In locking pliers, a strut carries the clamping thrust from the moving handle to an adjusting screw in the fixed one. It also sets how far the handle closes and opens. Datum: its pin in the moving handle; x along the screw, tool locked.

1. Pin 5.9 mm, in a channel 5.2 mm wide inside.
2. Far end centred at (61.4, 22.9), in a 12.2 mm bore parallel to x. It slides 25 mm and rocks there, pushed by a cup of 6.2 mm radius and 5.2 mm diameter.
3. It leaves the bore through a slot 5.5 mm wide, and must not drop out when the screw is backed off. It enters through a mouth 11 mm wide.
4. Thrust 6.1 kN.
5. Closing stop: a lever's nose, 4.7 mm wide, its top at y = -4.0 from x = 31 to 37. The link must roll on it as it lifts.
6. Opening stop after 45 degrees: the channel's floor, about 10 mm below the pin. Its inside corners are rounded to 2.5 mm, so a 5 mm plate lands on them about 1.8 mm above the floor's middle.
7. A 6.4 mm spring runs from (-19, 3) to (33, 24), in the same plane. Its rear end hangs on a hook of the fixed handle that reaches down to (34.7, 19.3).
8. 20,000 a year.

A flat strut with several working edges suits blanking: 5 mm plate of 16MnCr5, case hardened because the edges slide and roll under load. At its narrowest it is about 8 mm deep, so 6.1 kN gives about 150 MPa on average.

The far end is ground to a ball form of 6 mm radius. It slides in the bore with 0.2 mm of play and seats in the cup as the link rocks. A 5 mm peg, half-sheared 2.7 mm out of one face, hooks behind the slot's edge and keeps the idle foot in. It reaches 5.2 mm from the middle plane, so it still passes the 11 mm mouth.

Underneath, a rounded lobe at y = -3.95 lands on the lever's nose to end the closing. A heel behind the pin, about 10 mm out, meets the rounded corners of the channel's floor to end the opening. The back is notched to clear the spring and its hook.

CAD program (OpenSCAD, mm):

```openscad
// Toggle link.

$fn = 96;

AXIS_Y = 5.3;  // grip and screw
C = [20.6, -17.6];  // the link's pin in the moving handle; AXIS_Y, C, D and E are measured from the moving jaw's pivot
D = [82, AXIS_Y];  // centre of the link's foot
E = [68.8, -21.6];  // release lever
PIVOT_HOLE = 6;
LINK_T = 5;
FOOT_R = 6;  // the foot is crowned to a ball that fits the grip's bore and the screw's cup
CROWN_NECK = [[-4, 5.7], [-6, 7.5]];  // its run-out ahead of the foot's centre
CROWN_STOCK = 0.02;  // stock on the blank
FOOT = D - C;
LOBE_Y = (E - C)[1] + 0.05;
LINK_BACK = [[-2.5, 5.3, 6], [21, 14.2, 2.5], [24, 13.6, 2.5], [58, 27.5, 8], [62.5, 27.5, 1]];  // its notch clears the spring and its hook
LINK_BELLY = [[62.5, 17.6, 0.5], [55, 17.4, 3], [39.5, 9.5, 10], [36.3, 3, 8]];
LINK_LOBE = [[36.2, LOBE_Y, 1], [32.3, LOBE_Y, 12], [23, 0, 8], [1.5, -6, 6]];  // stops the toggle past centre; the lever's nose rolls on it
LINK_HEEL = [[-13, -4.6, 2.5]];  // ends the opening
PEG_D = LINK_T;
PEG_H = 2.7;  // half-sheared; the grip's turned-in edge keeps the idle foot in
EPS = 0.01;

function xy(corner) = [corner[0], corner[1]];
function unit(v) = v / norm(v);

// arc of radius r that rounds corner p between its neighbours a and b
function corner_arc(a, p, b, r) =
    let (
        u = unit(a - p),
        v = unit(b - p),
        angle = acos(u * v),
        centre = p + unit(u + v) * r / sin(angle / 2),
        from = p + u * r / tan(angle / 2) - centre,
        start = atan2(from[1], from[0]),
        turn = sign(cross(v, u)) * (180 - angle),
        steps = ceil(abs(turn) * $fn / 360)
    )
    [for (i = [0 : steps]) centre + r * [cos(start + turn * i / steps), sin(start + turn * i / steps)]];

// corners are [x, y, radius]
module rounded(corners) {
    n = len(corners);
    polygon([
        for (i = [0 : n - 1])
            each corner_arc(
                xy(corners[(i + n - 1) % n]),
                xy(corners[i]),
                xy(corners[(i + 1) % n]),
                corners[i][2]
            )
    ]);
}

module link_blank() {
    linear_extrude(LINK_T, center = true)
        union() {
            rounded(concat(LINK_BACK, LINK_BELLY, LINK_LOBE, LINK_HEEL));
            translate(FOOT) circle(FOOT_R + CROWN_STOCK);
        }
}

module peg(z) {
    translate([FOOT[0], FOOT[1], z - EPS])
        cylinder(d = PEG_D, h = PEG_H + EPS);
}

module crown() {
    far = 2 * FOOT_R;
    steps = $fn / 4;
    translate([FOOT[0], FOOT[1], 0])
        rotate([0, 90, 0])
            rotate_extrude()
                polygon(concat(
                    [for (i = [0 : steps]) FOOT_R * [sin(90 * i / steps), cos(90 * i / steps)]],
                    [for (p = CROWN_NECK) [p[1], p[0]]],
                    [[far, far], [0, far]]
                ));
}

module link() {
    difference() {
        union() {
            difference() {
                link_blank();
                cylinder(d = PIVOT_HOLE, h = LINK_T + 2 * EPS, center = true);
                crown();
            }
            peg(LINK_T / 2);
        }
        peg(-LINK_T / 2);
    }
}

link();
```
